This part ties a drone's arm to its tank. The arm is a carbon tube of 28 mm that runs right through the aircraft with a rotor at each end. The part must hold it centred, and stop it from sliding or turning.

Datum is the tube's axis, y up. The tank offers five M5 inserts at (0, 23), (±23, 0) and (±12.5, -28). Their heads, 8.4 mm across, stand 1.2 mm above a flat plastic pad, and the part bears on them; a soft gasket fills the rest. The pad ends 8 mm outside the inserts' centres, but nowhere reaches more than 36 mm from the axis. Screw heads are 9.5 mm across.

Each rotor pulls up to 103 N. If one end of the tube pulls and the other doesn't, this part sees up to 230 N, upwards. It lives outdoors in chemical spray. 400 a year.

The tube is bonded in, not clamped: at the plate, the side screws' heads leave only 1.8 mm round a 33 mm collar, and clamp ears have no room there. The bore is 28.2 mm for a glue line of 0.1 mm. The collar is 14 mm long, 13 mm of it between the bore's chamfers, and gives π x 28 x 13 = 1,140 mm² of bond.

It is milled from 6061-T6 plate, collar up, and anodised against the spray. Four hundred a year don't call for a casting tool.

The plate is 4 mm thick and runs 7.5 mm round the screws. That is just inside the pad, except at the two lower screws, where it overhangs by about 2 mm. Five screws share 230 N, 46 N each. Below the collar a ledge and a 4 mm rib stand 3 mm above the plate, between the screw heads, and stiffen the long lower side. The bore's edges are chamfered so that they don't scrape off the glue.

The model, in build123d:

```python
"""Arm flange. z runs out along the arm, y points up."""

from build123d import *

ARM_D = 28
ARM_PLAY = 0.2  # on the diameter; half of it is the glue line round the tube
FLANGE_T, FLANGE_CORNER = 4, 7.5
FLANGE_SCREWS = [(0, 23), (-23, 0), (-12.5, -28), (12.5, -28), (23, 0)]
COLLAR_D, COLLAR_L = 33, 14
RIB_W, RIB_H, RIB_END, LEDGE = 4, 7, -33, (-21.5, -12)
LOW = (Align.CENTER, Align.CENTER, Align.MIN)


def rounded_outline(corners, radius):
    """The outline that runs at `radius` round these screw centres."""
    with BuildSketch() as s:
        Polygon(*corners, align=None)
        offset(amount=radius)
    return s.sketch


def flange_outline(less=0.0):
    return rounded_outline(FLANGE_SCREWS, FLANGE_CORNER - less)


RIB_BLEND = 3.5


def rib_outline():
    """The collar, the ledge over the two lower screws, and the rib between these."""
    with BuildSketch() as s:
        with Locations((0, sum(LEDGE) / 2)):
            Rectangle(2 * COLLAR_D, LEDGE[1] - LEDGE[0])
        add(flange_outline(1), mode=Mode.INTERSECT)
        Circle(COLLAR_D / 2)
        with Locations((0, RIB_END / 2)):
            RectangleRounded(RIB_W, -RIB_END, 1)
        fillet([v for v in s.vertices() if abs(v.X) < COLLAR_D / 2 and min(abs(v.Y - y) for y in LEDGE) < 0.01], RIB_BLEND)
    return s.sketch


with BuildPart() as p:
    extrude(flange_outline(), FLANGE_T, dir=(0, 0, 1))
    extrude(rib_outline(), RIB_H, dir=(0, 0, 1))
    Cylinder(COLLAR_D / 2, COLLAR_L, rotation=(0, 0, -90), align=LOW)
    Hole((ARM_D + ARM_PLAY) / 2)
    chamfer([e for e in p.edges().filter_by(GeomType.CIRCLE) if e.radius < ARM_D / 2 + 1 and e.radius > ARM_D / 2], 0.5)
    with Locations(*FLANGE_SCREWS):
        Hole(2.75)

result = p.part
```
